- Closes the top of a robot platform's spindle bearing and holds the outer rings still.
- Datum: the upper face of the bearing stack, two sealed 50 × 80 × 16 angular contact bearings with 10 mm spacers between them, in an 80 mm bore.
- The platform's top is 4 above the datum. It has six M6 tapped holes on a 100 circle.
- A 60 mm spindle turns in the middle, and the inner ring turns with it.
- The outer rings must be clamped whatever the stack's tolerance. When the robot drops at 2 g, a 35 kg payload pushes up with 343 N.
- Dusty hall. 60 a year.

The cap must press on the outer ring and touch nothing that turns. It is a round piece, turned from 6061-T6, then drilled with six 6.6 holes.

A spigot of 79.9 enters the 80 mm bore and reaches the ring 5.5 below the flange. The platform's top is only 4 above the ring, so at nominal sizes 1.5 stays open under the flange and the screws clamp the bearings.

The stack's tolerance calls for so wide a gap. Each bearing may be 0.12 narrow, and to ISO 2768-m the 46 deep bore may be 0.3 too deep, the outer spacer 0.2 short and the spigot 0.1 short: 0.84 in all. With a spigot of 4.3 and only 0.3 open, the flange could land on the platform with the ring still 0.54 away, and loose. With 1.5 open, at least 0.66 is left for the flange's bending.

The spigot bears only outside 72 mm. Further in, the cap steps back by 2, clear of the inner ring. Its 61 mm bore leaves 0.5 round the spindle and keeps out coarse dirt.

The flange is 116 across and 5 thick. Six screws at only 2 N m give about 1.7 kN each, or 10 kN in all, far above the 343 N push.

The model, in CadQuery:

```python
"""Bearing cap. Origin on the spindle's axis, 11 under the upper face of the bearing stack; z points up."""

import cadquery as cq

CLEAR = {4: 4.5, 5: 5.5, 6: 6.6, 8: 9, 10: 11, 12: 13.5}
LEAD = 0.8
PLATFORM_TOP = 15
SPINDLE_BEARING = (50, 80, 16)  # 7010, a back-to-back pair
BEARING_TOP = 11
SHOULDER_D = 72
CAP_D, CAP_T, CAP_PCD, CAP_GAP, CAP_AT = 116, 5, 100, 1.5, range(30, 390, 60)  # the gap outlasts the stack's tolerance, 0.84
YOKE_D = 60

CAP_TOP = PLATFORM_TOP + CAP_GAP + CAP_T


def cap_section():
    """Half section (radius, z) of the cap."""
    spigot, bore, seat = SPINDLE_BEARING[1] / 2 - 0.05, YOKE_D / 2 + 0.5, PLATFORM_TOP + CAP_GAP
    return [(bore, CAP_TOP), (CAP_D / 2 - LEAD, CAP_TOP), (CAP_D / 2, CAP_TOP - LEAD), (CAP_D / 2, seat), (spigot, seat), (spigot, BEARING_TOP + 0.5), (spigot - 0.5, BEARING_TOP),
            (SHOULDER_D / 2, BEARING_TOP), (SHOULDER_D / 2, BEARING_TOP + 2), (bore, BEARING_TOP + 2)]


cap = (
    cq.Workplane("XZ")
    .polyline(cap_section())
    .close()
    .revolve(360, (0, 0), (0, 1))
    .faces(">Z")
    .workplane(origin=(0, 0, CAP_TOP))
    .polarArray(CAP_PCD / 2, CAP_AT[0], 360, len(CAP_AT))
    .hole(CLEAR[6], CAP_T)
)

result = cap
```
